Carrier of an optical encoder on the back of a servo motor. Heights count rearward from the motor's seat face; x is right and y up, seen from the rear.

- Motor: bore 40 mm, 6.3 deep; M4 at (35, 28.5) and each quarter turn; 3 mm dowel at (−23.8, 0), which also clocks the optics; O-ring 62 × 1.5.
- Spindle: two bearings 8 × 16 × 5 with a 0.9 mm spring between them, from 2.9 to 13.8, fitted from the front; the rear one's outer ring is glued in, the front one's slides. Behind them it is 10.4 mm across, then 18 mm from 15.8.
- Optics ring: centred on a 22 mm hub, foot at 4, 49 mm across, with screw posts out to radius 30; its height sets a 0.4 mm optical gap. Three M2.5 screws at radius 27 (30°, 150°, 270°) are threaded in here.
- Cap: eight-sided, 83 mm across, seated at 6, 74.4 mm bore; M4 threads at (26.5, 36.5) and each quarter turn; O-ring 74 × 1.5.
- IP67, 95 °C; 20,000 a year.

Everything here hangs on two sets of turned faces; the rest can stay as cast. An A380 die casting gives the eight-sided plate, the hub and the rim in one shot.

From the front, the 40 mm spigot and the 16.02 mm bearing bore can be turned together, so the spindle runs true to the motor. The bore ends in a shoulder at 13.8, which takes the rear bearing; the spindle passes through a 13.4 mm opening.

From the rear, the hub is turned to 21.96 mm to centre the optics, with 3 mm of wall left round the bearings. A raised land at 4, between diameters of 42 and 63 mm, is faced in the same setting. It carries the optics ring's foot, so the optical gap doesn't depend on a cast surface.

A rim 2.5 mm high fits inside the cap and backs its O-ring. The other O-ring has a groove in the foot. Screw holes run right through the plate.

The part in CadQuery (millimetres):

```python
"""Encoder base. z runs rearward from the motor's front flange face; the seat face, from which the brief counts heights, is at z = 125."""

import math
import cadquery as cq

BASE_SEAT = 125
BASE_STEP = 129
BASE_REAR = 131
STOCK = 0.5  # left on the machined faces of die castings
DRAFT = 1  # outside faces
CORE_DRAFT = 2  # inside faces and bosses
LEAD_IN = 0.5  # chamfer of seats and spigots
SLIP = 0.04  # play of small slip fits
CLEARANCE = {2.5: 2.9, 3: 3.4, 4: 4.5, 5: 5.5}
CORD, GROOVE_W, GROOVE_DEPTH = 1.5, 2, 1.15  # O-rings and their face grooves
DOWEL_D = 3
SPINDLE_BEARING, SPINDLE_BEARING_Z = (8, 16, 5, 10.6), 127.9
SEAT_PLAY = 0.01
SPINDLE_WAVE = (15.6, 12.8, 0.2, 0.9)  # 1.9 when free
BASE_SPIGOT_D = 40
OCTAGON, OCTAGON_FLAT, BASE_FOOT = 83, 55, 0.3  # the base's foot stands so far out, up to its step
BASE_SCREW_AT = (35, 28.5)
BASE_SCREW = 4
CAP_SCREW_AT = (26.5, 36.5)
CAP_SCREW = 4
CAP_BORE = 74.4
BASE_FRONT, BASE_RECESS_Z, BASE_FLOOR, BASE_HUB_D, BASE_HUB_END, BASE_RIM_H = 121.3, 125, 129, 22, 140.3, 2.5
BASE_SEAL = 62
LAND_D, LAND_BORE, LAND_H = 62, 43, 0.5  # a turned land on the base's floor carries the optics holder, and so sets the reticle's gap
BASE_DOWEL_AT = (-23.8, 0)
REGISTER_Z = 135.8  # the hub is turned down to here, and centres the optics holder
SPINDLE_SHOULDER = SPINDLE_BEARING_Z + 2 * SPINDLE_BEARING[2] + SPINDLE_WAVE[3]
POST_R = 27
POST_ANGLES = (30, 150, 270)
BOARD_SCREW = 2.5


def polar(radius, angle):
    return radius * math.cos(math.radians(angle)), radius * math.sin(math.radians(angle))


def pinwheel(x, y):
    """Four places, each a quarter turn from the last."""
    return [(x, y), (-y, x), (-x, -y), (y, -x)]


def lean(length, angle=CORE_DRAFT):
    return length * math.tan(math.radians(angle))


BASE_SCREWS = pinwheel(*BASE_SCREW_AT)
CAP_SCREWS = pinwheel(*CAP_SCREW_AT)
POSTS = [polar(POST_R, angle) for angle in POST_ANGLES]


def outline(corners):
    """A sketch through corners (x, y), or (x, y, radius) where rounded."""
    points = [corner[:2] for corner in corners]
    face = cq.Sketch().polygon([*points, points[0]])
    for x, y, *radius in corners:
        if radius:
            face = face.vertices(cq.selectors.NearestToPointSelector((x, y, 0))).fillet(radius[0]).reset()
    return face


def turned(corners):
    """A round body, from half its section through corners (radius, z)."""
    return cq.Workplane("XZ").placeSketch(outline(corners)).revolve(360, (0, 0, 0), (0, 1, 0))


def seal_groove(bore, z):
    """The groove for an O-ring of that bore, sunk toward +z in the face at z."""
    return (
        cq.Workplane("XY", origin=(0, 0, z))
        .circle((bore + CORD + GROOVE_W) / 2)
        .circle((bore + CORD - GROOVE_W) / 2)
        .extrude(GROOVE_DEPTH)
    )


def through_holes(d, places, z0, z1):
    return cq.Workplane("XY", origin=(0, 0, z0)).pushPoints(places).circle(d / 2).extrude(z1 - z0)


def boss(d, root, tip, angle=CORE_DRAFT):
    """A drafted round boss, d across at the tip."""
    return turned([(0, root), (d / 2 + lean(abs(tip - root), angle), root), (d / 2, tip), (0, tip)])


def octagon(z, inset=0):
    a, b = OCTAGON / 2 - inset, OCTAGON_FLAT / 2 - inset / 2
    corners = [(x, y, 3) for pair in zip(pinwheel(a, b), pinwheel(b, a)) for x, y in pair]
    return cq.Workplane("XY", origin=(0, 0, z)).placeSketch(outline(corners))


def turn_away(profile, z):
    """All that lies between an outside profile and the plane at z."""
    return turned([*profile, (profile[-1][0], z), (profile[0][0], z)])


def bore_out(profile):
    return turned([(0, profile[0][1]), *profile, (0, profile[-1][1])])


BASE_RIM_D = CAP_BORE - 0.3


def cast_encoder_base():
    face, back, top, floor = BASE_SEAT - STOCK, BASE_REAR + STOCK, BASE_REAR + BASE_RIM_H, BASE_FLOOR - LAND_H
    spigot, rim, hub, bore = BASE_SPIGOT_D / 2 + STOCK, BASE_RIM_D / 2, BASE_HUB_D / 2 + STOCK, SPINDLE_BEARING[1] / 2 - STOCK
    return (
        octagon(face, -BASE_FOOT).extrude(BASE_STEP - face, taper=DRAFT)
        .union(octagon(BASE_STEP, 0.1).extrude(back - BASE_STEP, taper=DRAFT))
        .union(boss(2 * spigot - 0.2, face, BASE_FRONT))
        .union(boss(2 * rim + 2 * STOCK - 0.2, back, top))
        .cut(turned([(0, top), (rim - 2.5, top), (rim - 2.7, floor, 1), (0, floor)]))
        .union(turned([(0, floor - 1), (hub + 2, floor - 1), (hub + 2, floor), (hub + 0.2, floor, 1), (hub - 0.1, BASE_HUB_END), (0, BASE_HUB_END)]))
        .union(turned([(LAND_BORE / 2 - 1, floor), (LAND_D / 2 + 1, floor), (LAND_D / 2, BASE_FLOOR + STOCK), (LAND_BORE / 2, BASE_FLOOR + STOCK)]))
        .cut(bore_out([(spigot - 4, BASE_FRONT), (spigot - 4.3, BASE_RECESS_Z, 1), (bore + 0.2, BASE_RECESS_Z), (bore - 0.3, SPINDLE_SHOULDER - STOCK), (bore - 1.2, SPINDLE_SHOULDER - STOCK), (bore - 1.3, BASE_HUB_END)]))
    )


BASE_SPIGOT = [((BASE_SPIGOT_D - SLIP) / 2 - LEAD_IN, BASE_FRONT), ((BASE_SPIGOT_D - SLIP) / 2, BASE_FRONT + LEAD_IN), ((BASE_SPIGOT_D - SLIP) / 2, BASE_SEAT), (OCTAGON * 0.62, BASE_SEAT)]
BASE_RIM = [(BASE_RIM_D / 2 - LEAD_IN, BASE_REAR + BASE_RIM_H), (BASE_RIM_D / 2, BASE_REAR + BASE_RIM_H - LEAD_IN), (BASE_RIM_D / 2, BASE_REAR), (OCTAGON * 0.62, BASE_REAR)]
BASE_REGISTER = [((BASE_HUB_D - SLIP) / 2 - LEAD_IN, BASE_HUB_END), ((BASE_HUB_D - SLIP) / 2, BASE_HUB_END - LEAD_IN), ((BASE_HUB_D - SLIP) / 2, REGISTER_Z), (BASE_HUB_D / 2 + 1, REGISTER_Z)]
BASE_LAND = [(LAND_D / 2 + 1.5, BASE_FLOOR + STOCK), (LAND_D / 2 + 1.5, BASE_FLOOR), (LAND_BORE / 2 - 0.7, BASE_FLOOR)]
BASE_BORE = [((SPINDLE_BEARING[1] + 2 * SEAT_PLAY) / 2 + LEAD_IN, BASE_RECESS_Z), ((SPINDLE_BEARING[1] + 2 * SEAT_PLAY) / 2, BASE_RECESS_Z + LEAD_IN), ((SPINDLE_BEARING[1] + 2 * SEAT_PLAY) / 2, SPINDLE_SHOULDER),
             (SPINDLE_BEARING[1] / 2 - 1.3, SPINDLE_SHOULDER), (SPINDLE_BEARING[1] / 2 - 1.3, BASE_HUB_END + 1)]

result = (
    cast_encoder_base()
    .cut(turn_away(BASE_SPIGOT, BASE_FRONT - 2))
    .cut(turn_away(BASE_RIM, BASE_REAR + BASE_RIM_H + 2))
    .cut(turn_away(BASE_REGISTER, BASE_HUB_END + 1))
    .cut(turn_away(BASE_LAND, BASE_REAR))
    .cut(bore_out(BASE_BORE))
    .cut(seal_groove(BASE_SEAL, BASE_SEAT))
    .cut(through_holes(CLEARANCE[BASE_SCREW], BASE_SCREWS, BASE_SEAT, BASE_REAR))
    .cut(through_holes(CAP_SCREW, CAP_SCREWS, BASE_SEAT, BASE_REAR))
    .cut(through_holes(BOARD_SCREW, POSTS, BASE_SEAT, BASE_FLOOR))
    .cut(through_holes(DOWEL_D, [BASE_DOWEL_AT], BASE_SEAT, BASE_FLOOR))
)
```
